This is the fixed backbone of a flooded outer-rotor motor. All distances run aft from its front face.

- Nose: 50 mm across, recess 20.3 mm wide; four M4 screws on a 34 mm circle enter 6.5 mm.
- Two bearings, 8 x 16 x 5: one starts 2 mm ahead of the face, the other ends at 68 mm. An 8 mm shaft runs between them and needs guiding when the magnets pull it in.
- Stator core: bore 20 mm with a key flat 9.225 mm from the axis, from 21.5 to 61.5 mm. Its coils start 12.3 mm from the axis.
- Potting sleeve: bore 40.2 mm, starting at 9.5 mm. The turning can, 50 mm across, starts at 10 mm.
- A 7 mm cable enters 15.2 mm off the axis, midway between two of the nose's screws and opposite the core's key flat, and needs a cast seal round its bend.

It carries 115 N thrust and 2.05 N m, in salt water. Resin is poured behind it. Yearly need: 150.

Flange and bearing tube are one piece of 6061-T6, turned from bar and anodised, so thrust and torque cross no joint between them.

The tube is 19.95 mm outside. A 22 mm shoulder stops the core at 21.5 mm, and a milled flat keys it. Each bearing seat is 15.99 mm, with a 13 mm relief behind it so that the shoulder touches only the outer ring. The seats are masked from the anodising, which would tighten them, and insulating marine paste fills the fit against salt water. Behind the flat, 1.2 mm of wall remains at the rear seat. Between the bearings the bore is 8.6 mm, which guides the shaft with 0.3 mm all round.

The flange is 9.5 mm thick, with a 40.1 mm seat, 2.5 mm long, for the sleeve. The M4 holes stop at 9.3 mm, 2.7 mm short of the resin side, so no resin reaches the threads. The cable passes an 8 mm hole; a 12 mm well, 6.5 mm deep, holds the seal round its bend.

The model, in FreeCAD:

```python
"""Motor base. Its front face lies at z = 0 and z points forward, so distances aft are negative here."""

import math
import FreeCAD as App
import Part
from FreeCAD import Vector

POD_D = 50
LEAD_IN = 0.4
EDGE_BREAK = 0.3
M4 = 4
MOTOR_PCD, MOTOR_SCREWS, MOTOR_SCREW_ANGLE = 34, 4, 45
BASE_T = 9.5
PILOT_D, PILOT_H = 20, 2
SLEEVE_SEAT_D, SLEEVE_SEAT_L = 40.1, 2.5
BASE_BACK = BASE_T + SLEEVE_SEAT_L
MOTOR_HOLE_DEPTH = 9.3
SHOULDER_D, SHOULDER_L = 22, 9.5
TUBE_D, TUBE_END = 19.95, 68
TUBE_BORE = 8.6  # it guides the shaft's tip while the magnets draw the bell on
TUBE_FLAT = 9.2  # from the axis; it keys the stator core
ENTRY_X, ENTRY_D = -15.2, 8  # cable entry
WELL_X, WELL_D, WELL_DEPTH = -16.5, 12, 6.5  # holds the seal round the cable's bend
BEARING_D = 16
BEARING_W = 5
BEARING_SEAT_D = BEARING_D - 0.01  # N7
BEARING_RELIEF_D, BEARING_RELIEF_L = 13, 1  # the shoulders touch the outer rings only
STACK_TOP = -BASE_BACK - SHOULDER_L  # below the base's face
ORIGIN = Vector(0, 0, 0)
UP = Vector(0, 0, 1)
DOWN = Vector(0, 0, -1)


def rim(part, d, z):
    """The circular edges of diameter d at height z."""
    return [e for e in part.Edges if isinstance(e.Curve, Part.Circle) and abs(2 * e.Curve.Radius - d) < 0.001 and abs(e.Curve.Center.z - z) < 0.001]


def make_motor_base():
    base = Part.makeCylinder(PILOT_D / 2, PILOT_H)
    base = base.multiFuse([
        Part.makeCylinder(POD_D / 2, BASE_T, ORIGIN, DOWN),
        Part.makeCylinder(SLEEVE_SEAT_D / 2, BASE_BACK, ORIGIN, DOWN),
        Part.makeCylinder(SHOULDER_D / 2, -STACK_TOP, ORIGIN, DOWN),
        Part.makeCylinder(TUBE_D / 2, TUBE_END, ORIGIN, DOWN),
    ]).removeSplitter()

    base = base.cut(Part.makeCylinder(TUBE_BORE / 2, PILOT_H + TUBE_END, Vector(0, 0, -TUBE_END)))
    for z, inward in ((PILOT_H, DOWN), (-TUBE_END, UP)):
        end = Vector(0, 0, z)
        base = base.cut(Part.makeCylinder(BEARING_RELIEF_D / 2, BEARING_W + BEARING_RELIEF_L, end, inward))
        base = base.cut(Part.makeCylinder(BEARING_SEAT_D / 2, BEARING_W, end, inward))
    base = base.removeSplitter()

    base = base.makeChamfer(EDGE_BREAK, rim(base, POD_D, 0) + rim(base, POD_D, -BASE_T) + rim(base, BEARING_SEAT_D, PILOT_H) + rim(base, BEARING_SEAT_D, -TUBE_END))
    base = base.makeChamfer(EDGE_BREAK, rim(base, SLEEVE_SEAT_D, -BASE_BACK))
    base = base.makeChamfer(LEAD_IN, rim(base, PILOT_D, PILOT_H) + rim(base, TUBE_D, -TUBE_END) + rim(base, TUBE_BORE, BEARING_W + BEARING_RELIEF_L - TUBE_END))

    base = base.cut(Part.makeBox(TUBE_D, TUBE_D, TUBE_END, Vector(TUBE_FLAT, -TUBE_D / 2, STACK_TOP - TUBE_END)))
    for i in range(MOTOR_SCREWS):
        angle = math.radians(MOTOR_SCREW_ANGLE + i * 360 / MOTOR_SCREWS)
        position = Vector(MOTOR_PCD / 2 * math.cos(angle), MOTOR_PCD / 2 * math.sin(angle), 0)
        base = base.cut(Part.makeCylinder(M4 / 2, MOTOR_HOLE_DEPTH, position, DOWN))
    base = base.cut(Part.makeCylinder(ENTRY_D / 2, BASE_BACK, Vector(ENTRY_X, 0, 0), DOWN))
    base = base.cut(Part.makeCylinder(WELL_D / 2, WELL_DEPTH, Vector(WELL_X, 0, 0), DOWN))
    return base.removeSplitter()


result = make_motor_base()
Part.show(result)
```
